Two supports hold up the flats of a drone's plastic shell, one beside each battery hatch. Each is also what the hatch is fastened to.

Measured from the top face of the body's upper deck:
- The deck is 1.5 mm thick, with a 3.3 mm hole that is reached from below.
- The underside of the shell's flat lies 70.75 mm above. The shell is 1.25 mm thick there and has a 4.3 mm hole.
- The hatch's lip, 1.3 mm thick, lies on the shell. An M3 × 10 screw holds it down from above, and is undone at every battery change.

Shell and hatches weigh 0.7 kg. Assume that one support takes all of it sideways at its top, at three times its weight: 21 N. Some damp gets in. 600 a year are needed.

21 N at the top of a 70.75 mm post makes 1.5 N m at its foot. A 7 mm round bar with an M3 hole up its middle has about 32 mm³ there, so the stress is 46 MPa. 6061-T6 yields near 276 MPa and does not rust. The M3 screw at the foot is worked harder: the post tips on its rim, some 3 mm from the middle, and pulls the screw with 0.5 kN. That is 100 MPa in its 5 mm², and A2-70 stainless yields at 450 MPa.

The post is a plain turned bar, cut to exactly 70.75 mm so that the shell's flat rests on it without being bent. Its 7 mm also gives the shell a shoulder all round the 4.3 mm hole.

Both ends are tapped M3, 9 mm deep in an 11 mm drilling. The hatch screw passes 2.55 mm of plastic and engages 7.45 mm, a long thread for one that is used so often. A short screw through the deck holds the foot. Undoing the hatch screw turns the post the way that also undoes its foot, so the foot's screw goes in with medium threadlocker and is drawn to 1 N m, with the round post held in soft jaws. That is far tighter than the hatch screw, which bears on plastic. As both ends are alike, the post can't be fitted upside down. The outer edges are broken by 0.3 mm.

The part in CadQuery (millimetres):

```python
"""Shell post."""

import cadquery as cq

PITCH = {3: 0.5, 4: 0.7, 5: 0.8}  # metric coarse threads
EDGE = 0.3
ROOF_T = 1.5
DECK_Z, DECK_GAP = 537.5, 40  # the lower deck's top, from the ground; room between the decks. ROOF is the upper deck, and the post's foot, z = 0, stands on its top
ROOF_Z = DECK_Z + DECK_GAP + ROOF_T
SHELL_T = 1.25
FLAT_Z = 651
POST_D = 7
POST_H = FLAT_Z - SHELL_T - ROOF_Z
POST_THREAD = 9
POST_DRILL = 11


def tapped_hole(d, thread, drilled):
    """A blind tapped hole, down from z = 0."""
    return (
        cq.Workplane("XY")
        .circle(d / 2)
        .extrude(-thread)
        .union(cq.Workplane("XY").circle((d - PITCH[d]) / 2).extrude(-drilled))
    )


hole = tapped_hole(3, POST_THREAD, POST_DRILL)

post = (
    cq.Workplane("XY")
    .circle(POST_D / 2)
    .extrude(POST_H)
    .faces("<Z or >Z")
    .edges()
    .chamfer(EDGE)
    .cut(hole.translate((0, 0, POST_H)))
    .cut(hole.rotate((0, 0, 0), (1, 0, 0), 180))
)

result = post
```
